The pilot's camera needs a mount in the front of a racing drone's guard, 300 a year, with no moulds. Datum: craft centre at deck level, x forward, h up.

The guard's two plates are 29 mm apart inside and 7 mm thick. Each has an opening 10.6 long and 10.4 high, centred at (42.2, 15.3), to hold the mount. Their front edges slope at 46 degrees from (37.3, 36) to (55.8, 16.9). A 7 mm round tie crosses at (26, 28).

The camera body is 14 mm square with a 12.2 mm lens. It looks 44 degrees up, along an axis that leaves the slope at (48.8, 24.1). An M2 thread in each side lies 9.9 mm behind the lens front. Behind the mount, a light board 24 mm wide and 1.6 mm thick ends at x = 25.5 with its underside at h = 33.5, rising 1 degree forward, and needs holding. Expect frontal knocks.

The mount is a solid block with sloping pockets, so I print it in PETG. It stands on its sloping front face: the camera pocket then rises straight up. The side tabs need support, and so do the shallow slopes just above and below the front face.

The block is 28.8 mm wide, 0.1 mm clear of each plate. Tabs with 0.2 mm clearance reach 5.8 mm into the plates' openings and carry the knocks. The camera slides in from behind, into a pocket 14.4 by 14.2 mm, against a front wall 6.6 mm thick with a 12.6 mm lens hole. Its M2 screws pass through the tabs in deep counterbores, and a key reaches them through the guard plates' openings.

The cross tie runs through a 7.4 mm bore with a flat crown, which prints as a bridge. A bevelled slot at the top rear takes the light board's end.

The model, in CadQuery:

```python
"""Camera nose. Stands on its sloping face, as it is printed; z is the camera's axis, inward."""

from math import cos, radians, sin, tan
import cadquery as cq

CAGE_IN, SIDE_T = 14.5, 7
CAGE_OUT = CAGE_IN + SIDE_T
CROWN = (33.5, 37.2)
BROW = (37.3, 36)
ROOF_SLOPE, FACE_SLOPE, FACE_L = 1.06, 46, 26.6  # the camera looks 44 degrees up
CHIN = (BROW[0] + FACE_L * cos(radians(FACE_SLOPE)), BROW[1] - FACE_L * sin(radians(FACE_SLOPE)))
TOE = 57.5
CORNER_R = 2.2
FRONT_KEY = (42.2, 15.3, 10.6, 10.4)
SPACERS = [(26, 28), (-64, 27.8)]
SPACER_D = 7
PRINT_FIT, LEAD_IN = 0.2, 0.5
PRINT_HALF = CAGE_IN - 0.1
LENS_DOWN, LENS_D = 16.5, 12.2  # from the brow
CAMERA_W, CAMERA_FRONT, CAMERA_BACK, CAMERA_SCREW, CAMERA_SEAT = 14, 6.6, 15.5, 9.9, 10.5  # nano camera with M2 side screws
SURROUND, GROOVE_W, GROOVE_D = (17, 23), 1.4, 0.6
NOSE_REAR, NOSE_SILL = 23.3, 10
BOARD_T = 1.6
LIGHT_X, LIGHT_W, LIGHT_H = (-69, 25.5), 24, 33


def tab(key):
    x, h, length, depth = key
    return (
        cq.Workplane(side)
        .center(x, h)
        .box(length - 2 * PRINT_FIT, depth - 2 * PRINT_FIT, 2 * (CAGE_OUT - 1.2))
        .edges("|Y").fillet(CORNER_R)
        .faces("<Y or >Y").edges().chamfer(LEAD_IN)
    )


def light_slot(floor, mouth, way):
    """For the light board, from its floor out toward way; the upper lip is bevelled at the mouth."""
    high, out = BOARD_T + 1.5 * PRINT_FIT, mouth + way * 30
    profile = [(floor, 0), (out, 0), (out, high + LEAD_IN), (mouth, high + LEAD_IN), (mouth - way * 2 * LEAD_IN, high), (floor, high)]
    half = LIGHT_W / 2 + PRINT_FIT
    return (
        cq.Workplane(side)
        .transformed(rotate=(0, 0, ROOF_SLOPE), offset=(0, LIGHT_H, -half))
        .polyline(profile).close()
        .extrude(2 * half)
    )


# the cage's side view, tipped so that the sloping face lies on z = 0 with the lens at the origin
c, s = cos(radians(FACE_SLOPE)), sin(radians(FACE_SLOPE))
side = cq.Plane(
    origin=(BROW[1] * s - BROW[0] * c - LENS_DOWN, 0, BROW[0] * s + BROW[1] * c),
    xDir=(c, 0, -s),
    normal=(0, 1, 0),
)
boss = SPACERS[0][0] - SPACER_D / 2 - 1.8
outline = [(NOSE_REAR, CROWN[1] - 0.2), CROWN, BROW, CHIN, (TOE + 0.3, 12.5), (TOE + 0.5, 0.1), (TOE - 3, 0.1), (TOE - 4, NOSE_SILL),
           (FRONT_KEY[0] - 6.5, NOSE_SILL), (boss, 25), (boss, LIGHT_H - 2), (NOSE_REAR, LIGHT_H + 0.4)]
nose = (
    cq.Workplane(side)
    .workplane(offset=-PRINT_HALF)
    .polyline(outline).close()
    .extrude(2 * PRINT_HALF)
    .union(tab(FRONT_KEY))
)

bore = SPACER_D / 2 + PRINT_FIT
crown = [(bore * x, bore * y) for x, y in ((0.7, 0.7), (0.36, 1.04), (-0.36, 1.04), (-0.7, 0.7), (0.7, 0.7))]
spacer = cq.Sketch().circle(bore).polygon(crown).clean()  # a flat crown, which prints as a bridge
nose = nose.cut(
    cq.Workplane(side)
    .transformed(rotate=(0, 0, 180 - FACE_SLOPE), offset=(*SPACERS[0], -CAGE_IN))
    .placeSketch(spacer)
    .extrude(2 * CAGE_IN)
)
nose = nose.cut(light_slot(LIGHT_X[1] + PRINT_FIT, NOSE_REAR, -1))

groove = (
    cq.Sketch()
    .push([(-0.7, 0)])
    .rect(*SURROUND)
    .rect(SURROUND[0] - 2 * GROOVE_W, SURROUND[1] - 2 * GROOVE_W, mode="s")
    .reset()
    .circle(LENS_D / 2 + 1.1 + GROOVE_W)
    .circle(LENS_D / 2 + 1.1, mode="s")
    .clean()
)
nose = nose.cut(cq.Workplane("XY").placeSketch(groove).extrude(GROOVE_D))
nose = nose.cut(cq.Workplane("XY").circle(LENS_D / 2 + PRINT_FIT).extrude(30))

pocket = (CAMERA_W + 2 * PRINT_FIT, CAMERA_W + PRINT_FIT)
nose = nose.cut(
    cq.Workplane("XY", origin=(0, 0, CAMERA_FRONT)).box(*pocket, 30, centered=(True, True, False))
)
widening = 2 * 4 * tan(radians(15))
nose = nose.cut(  # the pocket widens behind the camera
    cq.Workplane("XY", origin=(0, 0, CAMERA_BACK + 1))
    .rect(*pocket)
    .workplane(offset=4)
    .rect(pocket[0] + widening, pocket[1] + widening)
    .loft()
)

for way in (1, -1):
    screw = cq.Plane(origin=(0, way * CAGE_OUT, CAMERA_SCREW), xDir=(1, 0, 0), normal=(0, way, 0))
    nose = nose.copyWorkplane(cq.Workplane(screw)).cboreHole(2 * 1.15, 2 * 2.1, CAGE_OUT - CAMERA_SEAT, CAGE_OUT)

result = nose
```
